- Passes the base motor's torque into a hollow reducer, round a fixed cable pipe.
- Datum: the reducer sleeve's end face, z upward along the axis.
- Sleeve: 114 mm across, with a spigot of 63.96 x 3 mm and six M5 threads on a 100 mm circle.
- Driving pinion: module 1.5, 25 teeth, 20 degrees, axis 99 mm away. The ratio needed is 4.28 to 1.
- A 65 x 85 x 10 ball bearing sits at z = 16 to 26 and steadies the upper end.
- The cable pipe is 55 mm across and does not turn.
- Housing: 170 mm bore, with a ceiling at z = 16 outside the bearing.
- Torque 15 N m in normal use, 38 N m at peak; up to 1,140 rpm, in both directions, in grease.
- 1,500 a year.

With 25 teeth on the pinion and 99 mm between axes, the gear must have 107 teeth: 1.5 x (25 + 107) / 2 = 99. That makes it 163.5 mm across, 3 mm clear of the housing's bore.

It runs for years in both directions, so it is turned and hobbed from 16MnCr5 and case-hardened. The peak tooth force is only 38 N m / 80 mm = 470 N, which a 12 mm face carries easily.

The hub is part of the gear. It steps to 71 mm as a shoulder and then to 65 mm for the bearing. Underneath, a 64 mm recess centres the gear on the sleeve. Both diameters are ground after hardening, as distortion would otherwise show up as run-out. The 57 mm bore leaves 1 mm all round the pipe. Six counterbores, 5.5 mm deep, sink the screw heads below the gear's face.

The model, in CadQuery:

```python
"""Centre gear."""

import math
import cadquery as cq

LEAD_IN = 0.5
BACKLASH = 0.06
CLEARANCE = {5: 5.5}
MODULE, COUNT, TEETH_HEIGHT = 1.5, 107, 12
TIP = MODULE * (COUNT + 2)


def polar(radius, angle):
    return radius * math.cos(math.radians(angle)), radius * math.sin(math.radians(angle))


def half_gap(module, count, backlash, radius):
    """Half the angle between two involute flanks of 20 degrees at that radius."""
    pressure = math.radians(20)
    pitch = module * count / 2
    there = math.acos(min(pitch * math.cos(pressure) / radius, 1))
    tooth = (module * math.pi / 2 - backlash) / (2 * pitch) + math.tan(pressure) - pressure - math.tan(there) + there
    return 180 / count - math.degrees(tooth)


def tooth_gaps(module, count, height):
    """What the hob takes away; a tooth is centred on +X."""
    root, top = module * (count / 2 - 1.25), TIP / 2 + 0.1 * module
    radii = [root + (top - root) * (k / 4) ** 1.5 for k in range(5)]
    right, left = [
        [polar(r, 180 / count + side * half_gap(module, count, BACKLASH, r)) for r in radii]
        for side in (-1, 1)
    ]
    gap = (
        cq.Workplane("XY")
        .moveTo(*right[0])
        .spline(right[1:], includeCurrent=True)
        .lineTo(*polar(top + module, 180 / count))
        .lineTo(*left[-1])
        .spline(left[-2::-1], includeCurrent=True)
        .close()
        .extrude(height)
        .val()
    )
    return cq.Workplane("XY").polarArray(0, 0, 360, count).eachpoint(lambda place: gap.moved(place))


# a turned piece, as (diameter, z)
outside = [
    (TIP - 2 * LEAD_IN, 0),
    (TIP, LEAD_IN),
    (TIP, TEETH_HEIGHT - LEAD_IN),
    (TIP - 2 * LEAD_IN, TEETH_HEIGHT),
    (71, TEETH_HEIGHT),
    (71, 16 - LEAD_IN),
    (71 - 2 * LEAD_IN, 16),
    (65, 16),
    (65, 26 - LEAD_IN),
    (65 - 2 * LEAD_IN, 26),
]
inside = [
    (64 + 2 * LEAD_IN, 0),
    (64, LEAD_IN),
    (64, 4),
    (57 + 2 * LEAD_IN, 4),
    (57, 4 + LEAD_IN),
    (57, 26 - LEAD_IN),
    (57 + 2 * LEAD_IN, 26),
]

centre_gear = (
    cq.Workplane("XZ")
    .polyline([(d / 2, z) for d, z in outside + inside[::-1]])
    .close()
    .revolve(360, (0, 0), (0, 1))
)

# sleeve screws
centre_gear = (
    centre_gear.copyWorkplane(cq.Workplane("XY", origin=(0, 0, TEETH_HEIGHT)))
    .polarArray(100 / 2, 0, 360, 6)
    .cboreHole(CLEARANCE[5], 10, 5.5)
)

result = centre_gear.cut(tooth_gaps(MODULE, COUNT, TEETH_HEIGHT))
```
